Centre piece of a two-blade rotor head, 5,000 a year, 5,300 rpm. Origin: rotor centre; x along the blades, z up; mm.

A 3 mm spindle runs through along x and carries both blades' pull from one to the other, so none of it reaches this part. The spindle floats in two rubber rings, 2.95 x 5.95 x 2.9, one at each end. Washers 5 in diameter, with their inner faces at x ±9.5, squeeze each ring by 0.15, and must not touch metal. From below comes the main shaft, ground to 3.99, up to z -5.5. An M2x12 cross bolt at z -9 along x, with 6.5 of plain shank and a lock nut 2.8 high, drives it with 0.35 N m. Two driver arms swing on M2 screws along y, at (-3.6, -14) on the left and (3.6, -14) on the right in x and z. Their stacks start at y ±3.3 and leave 4 of screw for the thread. The swashplate rises to z -20. Thrust down reaches 18 N.

Two bores cross here, one for the spindle and one for the shaft, so the hub is a barrel on a stem, milled from 7075-T6 for the sake of its small threads.

The barrel is 9 mm in diameter and 18.8 mm long. Each end has a 6 mm seat, 2.65 mm deep. The squeezed rubber is 2.75 mm long, so the washer stays 0.1 mm outside the barrel's end. It is smaller than the seat and clears the seat's edge by 0.6 mm, so the rubber alone carries the spindle. Between the seats the bore is 3.8 mm, which lets the spindle move.

The stem is 6.6 mm thick, as the driver arms ask. At the cross bolt it narrows to 7.2 mm, so the 6.5 mm shank covers both shear planes and the nut still finds full thread. At the foot it widens to 11.8 mm to take the M2 threads at x ±3.6. The shaft's bore is reamed last, after the holes that cross it. A pocket on top and shallow recesses on the sides take out some metal.

The part in FreeCAD (millimetres):

```python
"""Hub."""

import math
import FreeCAD as App
import Part
from FreeCAD import Vector

DRIVER_PIVOT = (-3.6, -14)  # x and z from the rotor's centre
LEAD_IN = 0.3
BARREL_D, HUB_HALF, HUB_FLAT, HUB_STEM = 9, 9.4, 3.9, 3.3
HUB_COLLAR_X, HUB_BORE, DAMPER_SEAT = 6.2, 3.8, (6, 2.65)
HUB_WAIST, HUB_BOTTOM, CROSS_BOLT_Z = 3.6, -16.5, -9
HUB_POCKET, HUB_POCKET_Z, HUB_FLAT_SIZE = (9.6, 4.6, 1.6), 2.4, (14, 5, 2.1)  # long, wide, corner
HUB_FLUTE, HUB_FLUTE_Z, HUB_FLUTE_DEPTH = (6, 2), -8.2, 0.5
BOLT_HOLE = 2.05
SHAFT_D = 4
SIDES = (1, -1)


def outline(corners):
    """A flat face through corners (x, y), or (x, y, radius) where they are rounded."""
    turns = []
    for a, b, c in zip(corners[-1:] + corners[:-1], corners, corners[1:] + corners[:1]):
        at = Vector(b[0], b[1], 0)
        back = (Vector(a[0], a[1], 0) - at).normalize()
        on = (Vector(c[0], c[1], 0) - at).normalize()
        radius, half = b[2] if len(b) > 2 else 0, back.getAngle(on) / 2
        run = radius / math.tan(half)
        middle = at + (back + on).normalize() * (radius / math.sin(half) - radius) if radius else None
        turns.append((at + back * run, middle, at + on * run))
    edges = []
    for t, u in zip(turns, turns[1:] + turns[:1]):
        if t[1] is not None:
            edges.append(Part.Arc(*t).toShape())
        if (t[2] - u[0]).Length > 1e-6:
            edges.append(Part.LineSegment(t[2], u[0]).toShape())
    return Part.Face(Part.Wire(edges))


def rounded_rectangle(long, wide, corner):
    x, y = long / 2, wide / 2
    return outline([(x, y, corner), (-x, y, corner), (-x, -y, corner), (x, -y, corner)])


def upright(face):
    """Turns a face from the XY plane to the XZ plane."""
    return face.rotated(Vector(0, 0, 0), Vector(1, 0, 0), 90)


def holes(spots, d, depth):
    """Spots are (point, the way in)."""
    return [Part.makeCylinder(d / 2, depth, Vector(*at), Vector(*way)) for at, way in spots]


def countersinks(spots, d, size=LEAD_IN):
    """Lead-ins at 45 degrees on holes of d."""
    return [Part.makeCone(d / 2 + size, d / 2, size, Vector(*at), Vector(*way)) for at, way in spots]


HUB_ENDS, HUB_FOOT = [((s * HUB_HALF, 0, 0), (-s, 0, 0)) for s in SIDES], ((0, 0, HUB_BOTTOM), (0, 0, 1))
HUB_PIVOTS = [((s * DRIVER_PIVOT[0], s * HUB_STEM, DRIVER_PIVOT[1]), (0, -s, 0)) for s in SIDES]

r, lug = BARREL_D / 2, -DRIVER_PIVOT[0] + 2.3

# End view: the barrel's circle runs into the stem through fillets
blend = 1.6
y = HUB_STEM + blend
centre = Vector(0, y, -math.sqrt((r + blend) ** 2 - y ** 2))
on_barrel = centre * (r / (r + blend))
on_stem = centre - Vector(0, blend, 0)
between = centre + (on_barrel + on_stem - centre * 2).normalize() * blend
foot = Vector(0, HUB_STEM, HUB_BOTTOM)
right = [on_barrel, between, on_stem, foot]
left = [Vector(0, -p.y, p.z) for p in right]
end_view = Part.Face(Part.Wire([
    Part.Arc(left[0], Vector(0, 0, r), right[0]).toShape(),
    Part.Arc(*right[:3]).toShape(),
    Part.LineSegment(right[2], right[3]).toShape(),
    Part.LineSegment(right[3], left[3]).toShape(),
    Part.LineSegment(left[3], left[2]).toShape(),
    Part.Arc(left[2], left[1], left[0]).toShape(),
]))
end_view.translate(Vector(-HUB_COLLAR_X, 0, 0))
hub = end_view.extrude(Vector(2 * HUB_COLLAR_X, 0, 0))

# Side view, drawn clear of the barrel's top and sides
side = [(HUB_COLLAR_X, BARREL_D), (HUB_COLLAR_X, -r), (HUB_WAIST, -6.2, 1.1), (HUB_WAIST, -11.8, 1.1), (lug, -12.6, 1), (lug, HUB_BOTTOM, 2.2)]
side_view = upright(outline(side + [(-c[0], *c[1:]) for c in reversed(side)]))
side_view.translate(Vector(0, -BARREL_D, 0))
hub = hub.common(side_view.extrude(Vector(0, 2 * BARREL_D, 0)))

barrel = Part.makeCylinder(r, 2 * HUB_HALF, Vector(HUB_HALF, 0, 0), Vector(-1, 0, 0))
hub = hub.fuse(barrel).removeSplitter()

flat = upright(rounded_rectangle(*HUB_FLAT_SIZE))
w, h = HUB_FLUTE[1] / 2, (HUB_FLUTE[0] - HUB_FLUTE[1]) / 2
top, bottom = HUB_FLUTE_Z + h, HUB_FLUTE_Z - h
flute = Part.Face(Part.Wire([
    Part.Arc(Vector(w, 0, top), Vector(0, 0, top + w), Vector(-w, 0, top)).toShape(),
    Part.LineSegment(Vector(-w, 0, top), Vector(-w, 0, bottom)).toShape(),
    Part.Arc(Vector(-w, 0, bottom), Vector(0, 0, bottom - w), Vector(w, 0, bottom)).toShape(),
    Part.LineSegment(Vector(w, 0, bottom), Vector(w, 0, top)).toShape(),
]))

cuts = []
for s in SIDES:
    cuts.append(flat.translated(Vector(0, s * HUB_FLAT, 0)).extrude(Vector(0, s, 0)))
    cuts.append(flute.translated(Vector(0, s * (HUB_STEM - HUB_FLUTE_DEPTH), 0)).extrude(Vector(0, s, 0)))
pocket = rounded_rectangle(*HUB_POCKET).translated(Vector(0, 0, HUB_POCKET_Z))
cuts.append(pocket.extrude(Vector(0, 0, r)))
cuts += holes(HUB_ENDS, *DAMPER_SEAT)
cuts += countersinks(HUB_ENDS, DAMPER_SEAT[0])
cuts += holes([((HUB_HALF, 0, 0), (-1, 0, 0))], HUB_BORE, 2 * HUB_HALF)
cuts += holes([HUB_FOOT], SHAFT_D, r - HUB_BOTTOM)
cuts += countersinks([HUB_FOOT], SHAFT_D)
cuts += holes([((HUB_WAIST, 0, CROSS_BOLT_Z), (-1, 0, 0))], BOLT_HOLE, 2 * HUB_WAIST)
cuts += holes(HUB_PIVOTS, 2, 2 * HUB_STEM)
for tool in cuts:
    hub = hub.cut(tool)

result = hub.removeSplitter()
Part.show(result)
```
